Four feet hold a centrifuge's steel guard ring down on the 6.35 mm steel floor of its base. The ring has an outer radius of 256 mm and stands on the same floor, which is flat and free out to a radius of 300 mm where the feet go, and the finished chamber must bolt down with tools that reach in from above, close beside the ring. Should the rotor burst, carriers with 16 kJ between them strike the ring and try to shift and turn it, with a force on each foot that is still to be tested; the space inside the housing can be damp, and 8,000 feet are needed a year.

The foot joins ring to floor by the shortest path, so it is a flat plate lying on the floor, with no bend that could open under a blow. It is laser-cut from 6.35 mm S235, the floor's own thickness, and welded to the ring.

Its inner edge is an arc of 256.1 mm radius. It follows the ring with a 0.1 mm gap, so the weld runs evenly along the whole 36 mm width.

A 9 mm hole for an M8 screw lies at a radius of 278 mm. That leaves 15.5 mm between the ring and a 13 mm screw head, room for the weld and a socket key. Outside the hole there are 8.5 mm of steel. The screw would tear out at about 2 x 8.5 x 6.35 x 136 MPa = 14.7 kN. The outer corners are rounded at 8 mm, and zinc plating follows the welding.

The model, in OpenSCAD:

```openscad
// Guard lug.

$fn = 96;

CLEAR_8 = 9;  // ISO 273 medium
ARMOUR = 6.35;
GUARD_R = 256;
GUARD_BOLT_R = GUARD_R + 22;

WIDTH = 36;
CORNER_R = 8;
INNER_X = GUARD_R - 5;
OUTER_X = GUARD_BOLT_R + 13;

module outline() {
    hull() {
        translate([INNER_X, -WIDTH / 2])
            square([1, WIDTH]);
        for (side = [-1, 1])
            translate([OUTER_X - CORNER_R, side * (WIDTH / 2 - CORNER_R)])
                circle(r = CORNER_R);
    }
}

module lug() {
    linear_extrude(height = ARMOUR)
        difference() {
            outline();
            circle(d = 2 * GUARD_R + 0.2, $fn = 720);
            translate([GUARD_BOLT_R, 0])
                circle(d = CLEAR_8);
        }
}

lug();
```
